One shaft carries the arm of a hand-lever shear and turns with it. Distances run forward from the arm's back face.

- Arm: 30 mm bore, 0 to 18.5 mm; the shaft must stay fixed in it.
- Thrust washer: 30.2 mm bore, 18.5 to 23.5 mm, to be centred by the shaft.
- Two bronze bushes, 25 mm bore: 24.5 to 49.5 and 61 to 86 mm.
- Loose washer, 25 mm bore, to 90 mm; disc spring, 20.4 mm bore, to 92.5 mm; then two M20 × 1.5 nuts, 10 mm each.

The disc spring pulls the shaft forward with 6.3 kN. Behind the arm, the shaft also supports a coil spring of 50 mm bore, 78 mm long, which tightens slightly in use. The largest cross load is 8.3 kN, acting 26 mm from the datum. Swing is 35 degrees. We make 1,000 a year.

The fitted diameters step down towards the front, so arm, washer, bushes and nuts go on from one end. The shaft is turned from C45 bar and ground on its two seats.

The 44.45 mm tail forms a shoulder behind the arm that takes the 6.3 kN pull. It is 84 mm long, enough for the coil spring, and leaves 5.6 mm of diameter for the coil to tighten.

The arm seat is 30.05 mm, a 0.05 mm press fit, with an undercut so that the arm reaches the shoulder. It runs on to 22.5 mm and centres the thrust washer. The journal is 24.96 mm. Taking the reaction at the rear bush's middle, 8.3 kN × 11 mm / 1,527 mm³ is 60 MPa.

The journal stops 1.5 mm inside the loose washer, so the nuts load the disc spring and never jam on a step. A 2.5 mm relief ends the thread, and the shaft finishes 2 mm beyond the nuts.

The model, in OpenSCAD:

```openscad
// Pivot shaft. The shoulder behind the arm on z = 0, the M20 x 1.5 end towards +z.

$fn = 128;

M20 = 20;
BOSS_FRONT = 50;
BOSS_FLANGE = 9;
THRUST_T = 5;
BUSH_BORE = 25;
BUSH_FLANGE_T = 3.5;
WASHER_T = 4;
JOURNAL_D = BUSH_BORE - 0.04;
SEAT_D = 30.05;
SEAT_L = 22.5;
UNDERCUT_D = 29.4;
TAIL_D = 44.45;  // arbor of the spring
TAIL_L = 84;
THREAD_L = 26;
RELIEF_D = 17.6;
RELIEF_W = 2.5;
CENTRE_D = 6;
END_CHAMFER = 1.5;
LEAD_IN = 0.8;
ARM_T = 19.05;
SPOT_DEPTH = 0.5;
ARM_Y = BOSS_FLANGE + THRUST_T - SPOT_DEPTH;  // from the front of the flange on the bushes' boss back to the arm's front face
JOURNAL_END = ARM_Y + ARM_T + BOSS_FRONT + BUSH_FLANGE_T + WASHER_T - 1.5;
SHAFT_L = JOURNAL_END + THREAD_L;

module half() {
    polygon([
        [0, -TAIL_L],
        // tail
        [TAIL_D / 2 - END_CHAMFER, -TAIL_L],
        [TAIL_D / 2, -TAIL_L + END_CHAMFER],
        [TAIL_D / 2, 0],
        // undercut
        [UNDERCUT_D / 2, 0],
        [UNDERCUT_D / 2, RELIEF_W],
        // seat
        [SEAT_D / 2, RELIEF_W],
        [SEAT_D / 2, SEAT_L - LEAD_IN],
        [SEAT_D / 2 - LEAD_IN, SEAT_L],
        // journal
        [JOURNAL_D / 2, SEAT_L],
        [JOURNAL_D / 2, JOURNAL_END - LEAD_IN],
        [JOURNAL_D / 2 - LEAD_IN, JOURNAL_END],
        // thread relief
        [RELIEF_D / 2, JOURNAL_END],
        [RELIEF_D / 2, JOURNAL_END + RELIEF_W],
        // thread
        [M20 / 2, JOURNAL_END + RELIEF_W],
        [M20 / 2, SHAFT_L - END_CHAMFER],
        [M20 / 2 - END_CHAMFER, SHAFT_L],
        // centre
        [CENTRE_D / 2, SHAFT_L],
        [0, SHAFT_L - CENTRE_D / 2 / tan(30)]
    ]);
}

module shaft() {
    rotate_extrude() half();
}

shaft();
```
